In a drone's camera mount a servo tilts the camera from a parallel shaft. This part joins the two.

- It connects two plain pins, each 1.6 mm across: one in ABS on the camera, one in nylon on the servo's crank. Both turn on a radius of 3.75 mm, and their axes are 15.3 mm apart.
- Travel is 90°. At both ends the force acts on a lever of only 2.65 mm.
- The servo can give 20 N mm when blocked, pushing or pulling.
- It moves between flat faces, 2.65 mm apart at the crank and 2.8 mm at the camera, and must stay within 5.5 mm of the camera's axis at that end. Between the two it passes the edge of a wall, where only 2.55 mm is open.
- On the camera's axis a trunnion 3.2 mm across stands between the faces, and on the crank's axis a screw head 2.3 mm across. The link passes one of them at each end of the travel.
- No grease, and no loose fasteners.
- A spring elsewhere takes up play, so free movement matters more than a tight fit.
- Quantity: 100,000 a year.

At the ends of the travel the blocked servo puts 20/2.65 = 7.5 N on the link. That is little, so easy running decides the material. Acetal slides dry on both ABS and nylon, and it is injection moulded here as a flat bar with two eyes.

The bar is 1.6 mm wide and 2.3 mm thick, 3.7 mm² in section, so it carries about 2 MPa. The eyes are 3.3 mm across with 1.7 mm bores, and their two sides together have the same section. An eye reaches 3.75 + 1.65 = 5.4 mm from the camera's axis, just inside the limit. At one end of the travel the bar passes the trunnion with 2.65 - 0.8 - 1.6 = 0.25 mm to spare, and at the other the screw head with 0.7 mm. A bar as wide as the eyes would strike the trunnion.

The 0.1 mm of play in each bore keeps the link free after moulding. With 0.35 mm left between the faces at the crank, 0.5 mm at the camera and 0.25 mm at the wall's edge, the faces themselves hold it on its pins, so it needs no clips. Both faces are flat and alike, and it can be fitted either way round.

The part in build123d (millimetres):

```python
"""Tilt link. Its origin lies on the axis of the camera's pin, in the camera's middle plane; +y points to the crank's pin"""

from build123d import *

PIN_D = 1.6
LINK_L = 15.3
LINK_X = (9.6, 11.9)
TILT_PLAY = 0.1  # in the link's eyes

with BuildPart() as link:
    with BuildSketch(Plane.YZ.offset(LINK_X[0])):
        with Locations((LINK_L / 2, 0)):
            Rectangle(LINK_L, 1.6)
        with Locations((0, 0), (LINK_L, 0)):
            Circle(1.65)
            Circle((PIN_D + TILT_PLAY) / 2, mode=Mode.SUBTRACT)
    extrude(amount=LINK_X[1] - LINK_X[0])

result = link.part
```
